- Carries the release hook of a drone's payload gate, and the servo that turns it.
- Datum: the hook's axis (x, pointing back), 1.5 mm behind the hook.
- Below: a flange 18 mm under the axis, with M4 screws at x = 6.5, y = ±11.5.
- Hook: 6 mm thick, on a journal 10 mm across and 15 mm long. Up to 458 N pulls it down, 4.5 mm in front of the datum.
- Servo: its ears face x = 23. Case 40.4 x 20 mm, upright, with the output 10.1 mm from its lower end, and reaching forward to x = 15.5; ear holes 4.4 mm across, for M3 screws, at 49.5 x 10 mm. Its spline must line up with the journal.
- Ground lock: a 5 mm pin, parallel to the axis at y = 33, passes through bracket and hook with a 20 mm grip.
- Rain, no grease. 120 a year.

Journal and servo must share one axis, and the servo should carry none of the 458 N. The bracket is therefore one milled C in 6061-T6. Its 12 mm back holds a plain bush for the journal, in a 12 mm bore. Foot and top arm reach back to x = 23, where four M3 threads take the servo's ears.

The opening between them is 42.4 mm, 1 mm free at each end of the case, but only 0.6 mm at its front edges, where the opening's corners are rounded by 5.5 mm. The 4.4 mm ear holes leave the M3 screws 0.7 mm each way. The servo can thus be shifted by 0.6 mm up or down until its spline finds the journal, and is screwed tight last.

The load tips the bracket about its front edge with 458 x 4.5 = 2.1 N m. The two M4 screws, 6.5 mm behind, hold that with about 160 N each.

An ear to one side carries the lock pin's 5.2 mm hole. Back, gap and hook add up to 12 + 1.5 + 6 = 19.5 mm, inside the pin's 20 mm grip.

The part in build123d (millimetres):

```python
"""Catch bracket. The servo floats in it, and is screwed tight last, once its spline has found the hook's journal."""

from build123d import *

PITCH = {3: 0.5, 4: 0.7, 5: 0.8, 6: 1.0}
THREAD_L = 9  # depth of the M4 threads in the foot
FLANGE_Z = 387
FLANGE_T = 3
GATE_Z = FLANGE_Z - 9
CATCH_Z = GATE_Z + 30
HOOK_X = 138
HOOK_T = 6
JOURNAL_L = 15
HOOK_PLAY = 0.5
SAFETY_Y = 33
SAFETY_HOLE = 5.2
SAFETY_EAR = 7
BRACKET_X, BRACKET_W, BRACKET_BACK, BRACKET_BORE, BRACKET_BOLT, BRACKET_GAP = HOOK_X + HOOK_T + HOOK_PLAY + 1, 32, 12, 12, (6.5, 11.5), 1
SERVO = (40.4, 20, 36.7)
SERVO_AXIS = 10.1
SERVO_EAR = (54.5, 2.5)
SERVO_HOLES = (49.5, 10)
SERVO_X, SERVO_THREAD = HOOK_X + HOOK_T + JOURNAL_L + 12, 7
BRACKET_FACE, BRACKET_FOOT = SERVO_X - SERVO_EAR[1] - BRACKET_X, FLANGE_Z + FLANGE_T - CATCH_Z
DOWN = (Align.CENTER, Align.CENTER, Align.MAX)


def facing(origin, way):
    """A place whose z axis points this way: the mouth of a hole, the seat of a screw."""
    return Plane(origin, z_dir=way).location


def grid(pitch, centre=(0, 0)):
    return [(centre[0] + i * pitch[0] / 2, centre[1] + j * pitch[1] / 2) for i in (-1, 1) for j in (-1, 1)]


def outline(*corners):
    """A polygon through (x, y) or (x, y, radius)."""
    turn = sum(a[0] * b[1] - b[0] * a[1] for a, b in zip(corners, corners[1:] + corners[:1]))
    with BuildSketch() as sketch:
        Polygon(*[c[:2] for c in corners[::1 if turn > 0 else -1]], align=None)
        for x, y, *radius in corners:
            if radius:
                fillet(sketch.vertices().sort_by_distance((x, y, 0))[0], radius[0])
    return sketch.sketch


def bore(d, depth):
    Cylinder(d / 2, depth, align=DOWN, mode=Mode.SUBTRACT)


def tapped(d, depth):
    """A blind thread, with its core hole two pitches deeper."""
    bore(d, depth)
    bore(d - PITCH[d], depth + 2 * PITCH[d])


def servo_holes():
    """Across and above the output's axis."""
    return grid(SERVO_HOLES[::-1], (0, SERVO[0] / 2 - SERVO_AXIS))


def bracket_side():
    low, high = -SERVO_AXIS - BRACKET_GAP, SERVO[0] - SERVO_AXIS + BRACKET_GAP
    return outline((0, BRACKET_FOOT), (BRACKET_FACE, BRACKET_FOOT), (BRACKET_FACE, low), (BRACKET_BACK, low, 5.5), (BRACKET_BACK, high, 5.5), (BRACKET_FACE, high),
                   (BRACKET_FACE, high + 8), (BRACKET_BACK, high + 8, 6), (0, 20, 6))


with BuildPart() as bracket:
    extrude(Plane.XZ * bracket_side(), BRACKET_W / 2, both=True)
    Box(BRACKET_BACK, SAFETY_Y + SAFETY_EAR, 2 * SAFETY_EAR, align=(Align.MIN, Align.MIN, Align.CENTER))
    with Locations(facing((0, 0, 0), (-1, 0, 0))):
        bore(BRACKET_BORE, BRACKET_BACK)
    with Locations(facing((0, SAFETY_Y, 0), (-1, 0, 0))):
        bore(SAFETY_HOLE, BRACKET_BACK)
    with Locations(*[facing((BRACKET_FACE, y, z), (1, 0, 0)) for y, z in servo_holes()]):
        tapped(3, SERVO_THREAD)
    with Locations(*[facing((BRACKET_BOLT[0], s * BRACKET_BOLT[1], BRACKET_FOOT), (0, 0, -1)) for s in (-1, 1)]):
        tapped(4, THREAD_L)

result = bracket.part
```
